A 550 kg cart rolls on four levelling castors. At each corner, one piece joins the castor to the post and the two bottom rails.

Take the axis of the post's round outside (radius 80 mm) as zero, x and y pointing out of the cart.

- Post: M6 threads in its end at (66, 14) and (14, 66); a flat from (40, 0) to (0, 40) closes it on the inside.
- Rails: 40 mm wide, along x = 40 to 80 below y = 0, and along y = 40 to 80 below x = 0. M6 threads at (60, −50) and (−50, 60).
- Castor: M12 stem, 11.5 mm long, at (18, 18), with a 72 mm top face, flat over 66 mm. Its levelling pad lies on the stem's axis; its wheel runs 52 mm off that axis and swivels round it.
- Nothing may stand out past the post's round.
- Load: 2.7 kN when two corners carry the cart.
- Workshop floor, damp at times.
- 160 a year.

The castor's axis falls just inside the post's flat: 18 + 18 = 36 against 40, which is 2.8 mm short of it. The plate therefore reaches back under both rails. Standing on its pad, the castor then pushes between post and rails, and doesn't pry the plate off the post. Rolling, it pushes at its wheel. With that turned toward the cart's middle, the push comes at (−19, −19), 34 mm inside the line of the rails' screws, and pulls on the post's two screws, 50 mm outside that line: 2.7 kN × 34 / 50 = 1.8 kN, or 0.9 kN each, which an M6 bears easily.

Steel S235, 12 mm thick, gives the M12 stem its full 11.5 mm of thread without a nut, which would have no room under the post. The castor's wide top face takes the weight, so on the pad the thread only holds it on. On the wheel, the castor tips over the rim of that face and pulls the thread with 2.7 kN × (52 − 33) / 33 = 1.6 kN; in S235 it bears over 20 kN.

The outline is laser cut: 150 mm along each outer side, rounded with 80 mm to lie flush with the post, and cut off straight across the inside. Four 6.6 mm holes take the screws into post and rails. Small corners have 5 mm radii.

At this size it still fits the deburring bowl, so no edge is filed by hand. Zinc plating keeps floor damp off.

The part in FreeCAD (millimetres):

```python
"""Foot plate."""

import FreeCAD as App
import Part
from FreeCAD import Vector

CLEAR = {2.5: 2.9, 3: 3.4, 4: 4.5, 5: 5.5, 6: 6.6, 8: 9, 10: 11}
HALF = 813
BAR = 40
POST_R = 80
SPAN = HALF - POST_R
RAIL_LINE = HALF - BAR / 2
FOOT_PLATE = 12
POST_CORES = [(66, 14), (14, 66)]
CASTOR_AT = (18, 18)
BRACKET_HOLE = 30


def through_hole(x, y, d):
    return Part.makeCylinder(d / 2, FOOT_PLATE + 2, Vector(x, y, -1))


def foot_spots():
    along = -BRACKET_HOLE - 20
    return [*POST_CORES, (RAIL_LINE - SPAN, along), (along, RAIL_LINE - SPAN)]


def foot_plate_holes():
    return [through_hole(x, y, CLEAR[6]) for x, y in foot_spots()] + [through_hole(*CASTOR_AT, 12)]


outline = [(POST_R, -70), (POST_R, POST_R), (-70, POST_R), (-70, 30), (30, -70)]
profile = Part.makePolygon([Vector(x, y, 0) for x, y in [*outline, outline[0]]])
plate = Part.Face(profile).extrude(Vector(0, 0, FOOT_PLATE))

# The upright edges have their centres at half the plate's thickness
uprights = [e for e in plate.Edges if abs(e.CenterOfMass.z - FOOT_PLATE / 2) < 0.01]
plate = plate.makeFillet(5, [e for e in uprights if min(e.CenterOfMass.x, e.CenterOfMass.y) < 0])

post_corner = Vector(POST_R, POST_R, FOOT_PLATE / 2)
plate = plate.makeFillet(POST_R, [e for e in plate.Edges if e.CenterOfMass.distanceToPoint(post_corner) < 0.01])

result = plate.cut(foot_plate_holes())
Part.show(result)
```
